Behind the wearer's pelvis, one cross member ties both hips of the exoskeleton together. Each hip drive twists its end with 90 Nm about the side-to-side axis, and two upright struts near the middle take that torque away.

Y is measured to each side from the middle, Z up from the hip axis. Front face at X = 204; the space behind ends at X = 216.

- Corner angles, on the rear face: M6 screws at Y = 120 and 150, Z = -3 and 39. They must also fit 15 mm further out.
- Struts, on the rear face: M6 at Y = 42, the same heights.
- Electronics box, on the front face: it has M5 threads at Y = 85, the same heights, and its screws come from behind.
- Pelvis plate, on the front face: M5 screws at Y = 186, Z = 3 and 33.

The corner angles are 78 mm high, from Z = -21 to 57. Two a year, and every gram is carried by the wearer.

Everything bolts to two parallel faces, so a plain flat bar is the simplest answer: 400 x 78 x 12 mm, milled from 7075 flat bar. It is as tall as the corner angles, which therefore bear over their full height.

Twist between an angle and its strut is what sizes it. Across a column of two M6 holes, 66 mm of height remain. With a torsion modulus of 0.295 x 66 x 12² = 2,800 mm³, 90 Nm gives 32 MPa.

Four columns of M6 threads a side, at Y = 120, 135, 150 and 165, give the angles two positions 15 mm apart, so the hips can be set 30 mm wider in all. The threads go right through 12 mm of metal and stand up to repeated refitting.

The struts have M6 threads and the pelvis plate M5 threads of their own. The box has plain 5.5 mm holes, as its screws pass through the beam from behind.

CAD program (build123d, mm):

```python
"""Back beam. Its rows of threads set the width of the hips."""

from build123d import *

CLEAR = {3: 3.4, 4: 4.5, 5: 5.5, 6: 6.6}
ARM_END, FRAME_Z, FRAME_THICK = 216, (-21, 57), 12
FRAME_SCREW_Z = (-3, 39)
BEAM_X, BEAM_HALF, BEAM_SCREW_Y, WIDTH_STEP = (ARM_END - FRAME_THICK, ARM_END), 200, (120, 150), 15
PELVIS_SCREW_Y = 186
PELVIS_SCREW_Z = (3, 33)
STRUT_Y = 42
BOX_SCREW_Y = 85


def grid(xs, ys):
    return [(x, y) for y in ys for x in xs]


def half(*points):
    """Half a section for revolving about Z, from (r, z) or (r, z, chamfer)."""
    spots, out = [Vector(p[0], 0, p[1]) for p in points], []
    for k, (p, v) in enumerate(zip(points, spots)):
        out += [v + (spots[n % len(spots)] - v).normalized() * p[2] for n in (k - 1, k + 1)] if len(p) > 2 else [v]
    return Face(Wire.make_polygon(out))


def sink(places, *section):
    """Cuts a round hollow of that half section at each place."""
    tool = Solid.revolve(half(*section), 360, Axis.Z)
    add([tool.moved(p if isinstance(p, Location) else Pos(*p[:2])) for p in places], mode=Mode.SUBTRACT)


def drilled(places, diameter, depth):
    sink(places, (0, 1), (diameter / 2, 1), (diameter / 2, -depth), (0, -depth))


def facing(point, direction):
    """A place whose Z points along the direction."""
    return Location(Plane(point, z_dir=direction))


FRAME_MID, FRAME_HEIGHT = sum(FRAME_Z) / 2, FRAME_Z[1] - FRAME_Z[0]


def across_frame(x, ys, zs, way=1):
    """Places on both sides of the middle plane, facing backward or forward."""
    return [facing((x, side * y, z), (way, 0, 0)) for side in (-1, 1) for y, z in grid(ys, zs)]


BEAM_THREADS = across_frame(BEAM_X[1], [BEAM_SCREW_Y[0] + k * WIDTH_STEP for k in range(4)], FRAME_SCREW_Z)
BEAM_STRUT_THREADS = across_frame(BEAM_X[1], [STRUT_Y], FRAME_SCREW_Z)
BEAM_PLATE_THREADS = across_frame(BEAM_X[1], [PELVIS_SCREW_Y], PELVIS_SCREW_Z)
BEAM_BOX_HOLES = across_frame(BEAM_X[1], [BOX_SCREW_Y], FRAME_SCREW_Z)

with BuildPart() as piece:
    with Locations((sum(BEAM_X) / 2, 0, FRAME_MID)):
        Box(FRAME_THICK, 2 * BEAM_HALF, FRAME_HEIGHT)
    drilled(BEAM_THREADS + BEAM_STRUT_THREADS, 6, FRAME_THICK)
    drilled(BEAM_PLATE_THREADS, 5, FRAME_THICK)
    drilled(BEAM_BOX_HOLES, CLEAR[5], FRAME_THICK)

result = piece.part
```
